A robot finger's first segment is a channel, open on the palm side, and this part closes it so that gripped objects can't catch the moving bar inside. From the knuckle axis, with z along the finger and y toward its back, the channel's two cheeks are 14 mm apart outside and 10 mm inside, end at y = −7.3 from z = 5 to 27, and hold a 2.5 mm cross pin at y = −5.3, z = 18; the bar comes down to about y = −2.7 there, the link that bends the finger swings out between the cheeks as far as z = 8.1 when the finger is folded, and the folded fingertip needs a round space of 11.5 mm radius about z = 37.5. Objects press on the part with up to 45 N, in dry rooms, and 600 a year are wanted.

Pressure from an object pushes the cover against the cheeks, so the cheeks should carry it and the pin should only keep it from falling off. A plate 1.2 mm thick and 14 mm wide therefore lies across both cheek edges, from z = 9 to 27.

One lug, 9.9 mm wide, reaches up between the cheeks and keeps the plate central with 0.05 mm on each side. Its hole is 2.6 mm, so the 2.5 mm pin passes freely while it is held by the channel. The lug ends at y = −3.4, which leaves about 0.7 mm under the bar.

The far end is hollowed to a 12 mm radius for the folded fingertip. The outer long edges are rounded by 1 mm, since they meet the object.

6061 aluminium is strong enough for 45 N on a 10 mm span. Plate and lug are milled from one block and left bare; a bent sheet would need a separate lug.

CAD program (CadQuery, mm):

```python
"""Proximal plate."""

import cadquery as cq

PIN_D = 2.5
PROXIMAL = 35
FINGER_W = 14
CHANNEL_W = 10
BELLY_Y = -7.3
PLATE_START, PLATE_SHORT, PLATE_T, PLATE_PIN_Y = 9, 8, 1.2, -5.3

end = PROXIMAL - PLATE_SHORT
middle = (PLATE_START + end) / 2

plate = (
    cq.Workplane("XY", origin=(0, BELLY_Y - PLATE_T / 2, PLATE_START))
    .rect(FINGER_W, PLATE_T)
    .extrude(end - PLATE_START)
    .edges("|Z and <Y")
    .fillet(1)
)

# room for the folded pad
pad = cq.Workplane("XZ").center(0, end + 10.5).circle(12).extrude(10)

lug_w, lug_top = CHANNEL_W - 0.1, PLATE_PIN_Y + 1.9
lug = (
    cq.Workplane("YZ", origin=(-lug_w / 2, 0, 0))
    .moveTo((BELLY_Y + lug_top) / 2, middle)
    .rect(lug_top - BELLY_Y, 6)
    .moveTo(PLATE_PIN_Y, middle)
    .circle((PIN_D + 0.1) / 2)
    .extrude(lug_w)
    .faces(">X")
    .edges("%CIRCLE")
    .chamfer(0.1)
)

result = plate.cut(pad).union(lug)
```
